A serving robot's front castors are taller than the space under its floor plate, so each needs a support above the plate. Design that support. Datum: the castor's swivel axis at the plate's top face.
- The plate has a round opening of 82 mm on the axis, and tapped M5 holes 57 mm to either side of it.
- The castor's flange is 48 mm square, with four 5.5 mm holes on a 36 mm square. Its top face must sit 32 mm above the datum.
- From the plate up, the swivelling castor sweeps a radius of 38 mm.
- A worn castor is changed from below; nobody can reach the top once the robot is built.
- Worst load: 170 N upward, 14 mm off the swivel axis in any direction, plus knocks from sills.
- Indoors, near wet floors. 6,000 a year.

The castor has to hang from a bridge over the opening. I fold one from 3 mm mild steel, laser cut and powder-coated: two feet, two legs and a flat top whose underside is 32 mm up. The legs' inner faces are 82 mm apart, which leaves 3 mm beside the sweeping castor.

Since the top can't be reached later, four M5 clinch nuts are pressed into it, in 6.4 mm holes on the 36 mm square. The castor's screws then go in and out from below. The feet have 5.5 mm holes at 57 mm and rounded corners.

The bridge is 52 mm wide. With the wheel swivelled toward one leg, that leg takes 113 N, 24.5 mm from the nearer row of nuts. Across that row 39 mm of metal is left, and the stress is about 47 MPa. S235 yields at 235 MPa, so there is a fivefold reserve for sills.

CAD program (FreeCAD, mm):

```python
"""Castor bracket."""

import math
import FreeCAD as App
import Part
from FreeCAD import Vector

CASTOR_TOP = 80
CASTOR_HOLES = 36
CASTOR_SPAN = 41
BRACKET_T = 3
TOE = 10
TOE_R = 8
FRONT_PAIR = dict(ride=2, feet=57)
FLOOR_Z = 41
FLOOR_T = 5
FLOOR_TOP = FLOOR_Z + FLOOR_T

UP = Vector(0, 0, 1)
FREE = {3: 3.4, 4: 4.5, 5: 5.5, 6: 6.6}  # clearance holes
CLINCH = {4: (5.4, 7.9), 5: (6.4, 8.7)}  # hole and body of self-clinching nuts


def folded(path, thickness, radius):
    """The section of a bent sheet as corners (u, v, radius): path is one face, and the metal lies to its left."""
    points = [Vector(u, v, 0) for u, v in path]
    ways = [(b - a).normalize() for a, b in zip(points, points[1:])]
    near, far = [], []
    for k, p in enumerate(points):
        a, b = ways[max(k - 1, 0)], ways[min(k, len(ways) - 1)]
        q, turn = p + UP.cross(a + b) * (thickness / (1 + a.dot(b))), a.cross(b).z
        radii = (0, 0) if abs(turn) < 1e-9 else (radius + thickness, radius) if turn > 0 else (radius, radius + thickness)
        near.append((p.x, p.y, radii[0]))
        far.append((q.x, q.y, radii[1]))
    return near + far[::-1]


def outline(corners, y):
    """A face through corners (x, z, radius), upright at y."""
    points = [Vector(u, y, v) for u, v, r in corners]
    bends = []
    for k, p in enumerate(points):
        r = corners[k][2]
        if r:
            a = (points[k - 1] - p).normalize()
            b = (points[(k + 1) % len(points)] - p).normalize()
            half = a.getAngle(b) / 2
            reach = r / math.tan(half)
            middle = p + (a + b).normalize() * (r / math.sin(half) - r)
            bends.append((p + a * reach, middle, p + b * reach))
        else:
            bends.append((p, p, p))
    edges = []
    for k, (start, middle, end) in enumerate(bends):
        edges.append(Part.LineSegment(bends[k - 1][2], start).toShape())
        if corners[k][2]:
            edges.append(Part.Arc(start, middle, end).toShape())
    return Part.Face(Part.Wire(edges))


def lengthwise(corners, y0, y1):
    """A bent section (x, z) that runs from y0 to y1."""
    return outline(corners, y0).extrude(Vector(0, y1 - y0, 0))


def drilled(points, d, z, depth):
    return [Part.makeCylinder(d / 2, depth, Vector(x, y, z), UP) for x, y in points]


SIDES = (-1, 1)
CASTOR_PATTERN = [(a * CASTOR_HOLES / 2, b * CASTOR_HOLES / 2) for a in SIDES for b in SIDES]


def castor_rise(kind):
    return CASTOR_TOP - kind["ride"] - FLOOR_TOP


kind = FRONT_PAIR

rise, span, toe = castor_rise(kind), CASTOR_SPAN, kind["feet"] + TOE
bracket = lengthwise(folded([(-toe, 0), (-span, 0), (-span, rise), (span, rise), (span, 0), (toe, 0)], BRACKET_T, 3), -26, 26)
toe_edges = [e for e in bracket.Edges if abs(e.CenterOfMass.x) > toe - 1 and e.BoundBox.ZLength > BRACKET_T / 2]
bracket = bracket.makeFillet(TOE_R, toe_edges)
bracket = bracket.cut(drilled([(s * kind["feet"], 0) for s in SIDES], FREE[5], 0, BRACKET_T) + drilled(CASTOR_PATTERN, CLINCH[5][0], rise, BRACKET_T))

result = bracket
Part.show(result)
```
